Each finger of a prosthetic hand hangs on a block that joins it to the palm frame; 1,200 a year. Sizes in mm from the knuckle axis: x to the fingertip, z to the back of the hand.
- Axle 3 mm on the axis. The finger's case turns on it from 16° to 106° of flexion and leaves 9 mm between its cheeks. It needs a stop at each end. Open, its heel comes down to z -1 at x -12 to -8.5, and between the heel's two sides a nose 9.4 wide dips to z -3 at x -14.2 to -7.5. Shut, the heads of its two collar screws land first; with the finger at 0° they lie at x 7.8, y ±4.6, their faces at z -0.41.
- Fixed gear wheel and its link, 4 wide, on the middle plane; the link reaches back to x -12.47 and takes a 2 mm pin at (-9.5, -6).
- Frame: tenon 9.74 wide, x -36.5 to -21, underside at z -3.6, with one M3 thread at x -32.
- A 0.9 mm tendon, 2.75 off the middle, winds on radius 5.4. Its end must be adjustable.
- A 1.2 mm motor lead needs a hold.
- Neighbouring fingers stand 19 apart.
- Loads: 32 N upward at x 80; 152 N along x; 44 N sideways on the shut index finger, at x -33, z -30.

The block is small, highly loaded and cut from several sides, so I mill it from 7075-T6.

A 9.8 mm channel fits over the tenon and stops the block from turning, so one M3 screw is enough. The fingertip load tips the block about the tenon's front edge: 32 N x 101 mm over an 11 mm arm pulls the screw with about 300 N, which M3 bears easily. The sideways load rolls the block about the tenon's long edge: 44 N x 27 mm over 4.9 mm is about 240 N, which is less.

In front, the block narrows to a fork 8.6 mm wide that stands between the case's cheeks. A 4.15 mm slot takes wheel and link and leaves 2.2 mm lugs, whose 5.4 mm radius is also the tendon's drum. The tendon runs on under the link's pin to an M2.5 clamp screw in the channel, where its length is set.

The top face stops the open finger, and a facet on the nose stops the shut one. At 15 mm wide, neighbours keep 4 mm between them. A slanted notch guides the lead, and a drop of neutral-cure silicone adhesive, put in at assembly, holds it there; little else sticks to the lead's silicone sleeve. The notch alone would not hold it: it is open at the top and, at 1.5 mm, 0.3 mm wider than the lead. On the notch's floor the lead lies 0.6 mm below the top face, so the drop can cover it and must not stand above that face, where the open finger's heel lands.

The model, in CadQuery:

```python
"""Knuckle block."""

import math
import cadquery as cq

KNUCKLE_SHUT = 106
WHEEL_WIDTH = 4
AXLE_D = 3
PIN_D = 2
PRESS = 0.02  # the axle's hole is reamed so much under size; the link's pin holds by a knurl at one end
BLOCK_WIDTH, BLOCK_ROUND, BLOCK_TOP, BLOCK_BOTTOM, BLOCK_REAR = 15, 5, -1, -12, -37
BLOCK_NOSE, BLOCK_HEEL = [(-12, BLOCK_BOTTOM), (-3, -6.6), (-7.5, BLOCK_TOP)], (-27.5, 0.6)  # from there to the rear the palm side lies 0.6 higher
LUG_R, LUG_WIDTH, LUG_NECK = 5.4, 8.6, (-1.6, -5)
CHANNEL_WIDTH, CHANNEL_FLOOR = 9.8, -3.6
SLOT_WIDTH, SLOT_END, WHEEL_PIN = WHEEL_WIDTH + 0.15, -12.5, (-9.5, -6)
BLOCK_SCREW_X, BLOCK_SCREW_SEAT = -32, -9.8
TENDON_Y = -2.75
TENDON_WAY = (1.5, -6.5, -8.2, -12)
TENDON_CLAMP = (-17.5, -1)
CLAMP_DEPTH = 5.8
LEAD_NOTCH = (1.5, -13, -16.5, -2.8)  # width, x outside and inside, floor; the motor lead is bonded in it with silicone
COLLAR_BOTTOM = 1
COLLAR_SCREW = (7.8, 4.6)
COLLAR_SCREW_HEAD = 1.41


def polar(radius, angle):
    return radius * math.cos(math.radians(angle)), radius * math.sin(math.radians(angle))


def side(y=0.0):
    """The workplane of a side view at y: its points are x, z, and it faces -y."""
    return cq.Workplane("XZ", origin=(0, y, 0))


def cross_hole(d, at, y0=-12, y1=12):
    return side(y1).center(*at).circle(d / 2).extrude(y1 - y0)


def lugs(chin=BLOCK_NOSE[1]):
    """The fork round the knuckle axis, before it is slotted."""
    neck = (
        side()
        .polyline([(-LUG_R, 0), (-LUG_R, CHANNEL_FLOOR), (-7, -5), chin, LUG_NECK, (0, 0)])
        .close()
        .extrude(LUG_WIDTH / 2, both=True)
    )
    return side().circle(LUG_R).extrude(LUG_WIDTH / 2, both=True).union(neck)


def wheel_seat():
    """Slot for the wheel, and the holes for axle and pin."""
    return (
        cq.Workplane("XY", origin=(SLOT_END, 0, -15))
        .box(20, SLOT_WIDTH, 22, centered=(False, True, False))
        .union(cross_hole(AXLE_D - PRESS, (0, 0), y1=7))
        .union(cross_hole(PIN_D, WHEEL_PIN))
    )


def digit_point(x, z, angle):
    """Where a point of a digit that is flexed by the angle lies on its block."""
    return tuple(a + b for a, b in zip(polar(x, -angle), polar(z, 90 - angle)))


def shut_stop():
    """The facet on the block's nose that the heads of the collar screws land on."""
    return [digit_point(COLLAR_SCREW[0] + dx, COLLAR_BOTTOM - COLLAR_SCREW_HEAD - 0.02, KNUCKLE_SHUT) for dx in (0.4, -0.8)]


def lead_notch():
    """The ends of the slanted notch's middle line."""
    _, outside, inside, _ = LEAD_NOTCH
    return (outside, BLOCK_WIDTH / 2), (inside, CHANNEL_WIDTH / 2 - 0.3)


def tendon_way():
    """x, z under the cutter's middle: down in front of the wheel pin, under it, and up to the clamp."""
    _, front, floor, rear = TENDON_WAY
    return [(front, floor + 2), (WHEEL_PIN[0] + 1.2, floor), (rear + 1, floor), (TENDON_CLAMP[0] + 2.8, CHANNEL_FLOOR)]


heel_x, heel = BLOCK_HEEL
channel = cq.Workplane("XY", origin=(BLOCK_REAR, 0, CHANNEL_FLOOR)).box(
    -BLOCK_REAR, CHANNEL_WIDTH, 5, centered=(False, True, False)
)
profile = (
    side()
    .polyline([
        (BLOCK_REAR, BLOCK_BOTTOM + heel),
        (heel_x, BLOCK_BOTTOM + heel),
        (heel_x + heel, BLOCK_BOTTOM),
        BLOCK_NOSE[0],
        *shut_stop(),
        BLOCK_NOSE[2],
        (BLOCK_REAR + 2.5, BLOCK_TOP),
        (BLOCK_REAR, -6),
    ])
    .close()
    .extrude(BLOCK_WIDTH, both=True)
)
block = (
    cq.Workplane("XY", origin=(BLOCK_REAR, 0, BLOCK_BOTTOM))
    .box(-BLOCK_REAR, BLOCK_WIDTH, BLOCK_TOP - BLOCK_BOTTOM, centered=(False, True, False))
    .edges("|X and <Z")
    .fillet(BLOCK_ROUND)
    .cut(channel)
    .intersect(profile)
    .union(lugs(shut_stop()[1]))
    .cut(wheel_seat())
)

# the tendon's way
r, (front, *under, clamp) = TENDON_WAY[0] / 2, tendon_way()
block = block.cut(
    side(TENDON_Y)
    .polyline([
        (front[0] + r, 0),
        *((x + r, z) for x, z in (front, under[0])),
        *((x - r, z) for x, z in (under[1], clamp)),
        (clamp[0] - r, 0),
    ])
    .close()
    .extrude(r, both=True)
)

outside, inside = (cq.Vector(*at) for at in lead_notch())
middle, run = (outside + inside) * 0.5, outside - inside
block = block.cut(
    cq.Workplane("XY", origin=(middle.x, middle.y, LEAD_NOTCH[3]))
    .slot2D(1.6 * run.Length + LEAD_NOTCH[0], LEAD_NOTCH[0], math.degrees(math.atan2(run.y, run.x)))
    .extrude(3)
)

block = block.cut(
    cq.Workplane("XY", origin=(*TENDON_CLAMP, CHANNEL_FLOOR)).circle(2.5 / 2).extrude(-CLAMP_DEPTH)
)

block = (
    block.copyWorkplane(cq.Workplane("YX", origin=(BLOCK_SCREW_X, 0, BLOCK_BOTTOM)))
    .pushPoints([(0, 0)])
    .cboreHole(3.2, 6.2, BLOCK_SCREW_SEAT - BLOCK_BOTTOM)
)

result = block
```
